A micro servo opens the parachute pack of a radio-controlled figure. Design what holds it to the 6 mm plywood servo tray.

Datum: the middle of the tray's window, which is 66.5 mm wide and 40.9 mm high. A lead slot 8 mm wide runs up from the window on the centre line. Two larger servos fill the window from 13 mm outward on each side. The tray has pilot holes for two 2.9 mm tapping screws, 8.5 mm to the right and 24.75 mm above and below the datum.

The micro servo's case is 22.8 mm high and 12 mm wide, centred 4 mm above the datum, and passes through the window. Its ears have holes on the centre line, 27.8 mm apart, for M2 × 5 screws; the ears are 2 mm thick. It must go on with its lead and plug attached. It stalls at 0.38 N m. Fifty a year.

The servo hangs in an opening that the tray can't bridge, and its M2 screws need real threads close to the case. Plywood would crumble there, so I use 3 mm aluminium sheet: laser-cut, with the M2 holes drilled and tapped in a jig. The screws have 3 mm left behind the ears, which the sheet just takes.

The plate is a C. Its spine is 8 mm wide, or 6.25 mm beside the servo's case, and 57.5 mm long, and lands on the tray above and below the window. It runs from 4.5 to 12.5 mm right of centre, between the lead slot and the neighbouring servo. Two arms, 5.6 mm wide, reach across to the servo's ears.

The opening between the arms is 23.3 mm high and open at the left. The servo slides in sideways, and its lead and plug never pass a closed hole.

At stall the screws carry 0.38 N m / 27.8 mm = 14 N each, little for an M2 thread. Outer corners are rounded to 1.5 mm, and tumbling removes the burrs near the leads.

The part in CadQuery (millimetres):

```python
"""Release plate. The middle of the tray's window lies at x = 0, y = -102.6; seen from the figure's front, x runs to the right and y up."""

import cadquery as cq

THICK_ALLOY = 3.04
M3_HOLE = 3.2
SIDES = (1, -1)  # the figure's left is +x
SERVO = dict(long=40.4, wide=20, ears=54.5, ear=2.5, pitch=49.5, across=10, hole=4.4, up=10, down=26.7, axis=10.1,
             boss=13, boss_h=1.6, gear=10, spline=5.9, teeth=25, spline_h=3.8, screw=3, wire=1.3, boot=3, boot_z=4)  # standard servo
MICRO = dict(long=22.8, wide=12, ears=32.3, ear=2, pitch=27.8, across=0, hole=2.2, up=8.5, down=19.5, axis=6,
             boss=9, boss_h=1.2, gear=5.6, spline=4.8, teeth=21, spline_h=3.5, screw=2, wire=1.1, boot=2.5, boot_z=4)  # micro servo
SERVO_AT, MICRO_Z, SERVO_FIT = (23, -92.5), -104, 0.5
SERVO_MIDDLE, MICRO_MIDDLE = SERVO_AT[1] + SERVO["axis"] - SERVO["long"] / 2, MICRO_Z - MICRO["axis"] + MICRO["long"] / 2
MOUNT_X, MOUNT_W, MOUNT_END, MOUNT_ARMS, MOUNT_TAP = 8.5, 8, 4, (-3.5, 34.5), 2  # the release servo's plate


def ear_holes(unit):
    """A servo's ear holes, from its output."""
    middle = unit["axis"] - unit["long"] / 2
    return sorted({(middle + k * unit["pitch"] / 2, j * unit["across"] / 2) for k in SIDES for j in SIDES})


def micro_screws():
    return [(0, MICRO_Z - along) for along, _ in ear_holes(MICRO)]


def mount_screws():
    return [(MOUNT_X, SERVO_MIDDLE + k * SERVO["pitch"] / 2) for k in SIDES]


reach, span = MOUNT_ARMS
plate = (
    cq.Workplane("XY")
    .moveTo(MOUNT_X, SERVO_MIDDLE)
    .rect(MOUNT_W, SERVO["pitch"] + 2 * MOUNT_END)
    .extrude(THICK_ALLOY)
    .moveTo((reach + MOUNT_X) / 2, MICRO_MIDDLE)
    .rect(MOUNT_X - reach, span)
    .extrude(THICK_ALLOY)
    .edges("|Z")
    .fillet(1.5)
    .moveTo(0, MICRO_MIDDLE)
    .rect(MICRO["wide"] + SERVO_FIT, MICRO["long"] + SERVO_FIT)
    .cutBlind(THICK_ALLOY)
    .pushPoints(mount_screws())
    .circle(M3_HOLE / 2)
    .cutBlind(THICK_ALLOY)
    .pushPoints(micro_screws())
    .circle(MOUNT_TAP / 2)
    .cutBlind(THICK_ALLOY)
)

result = plate
```
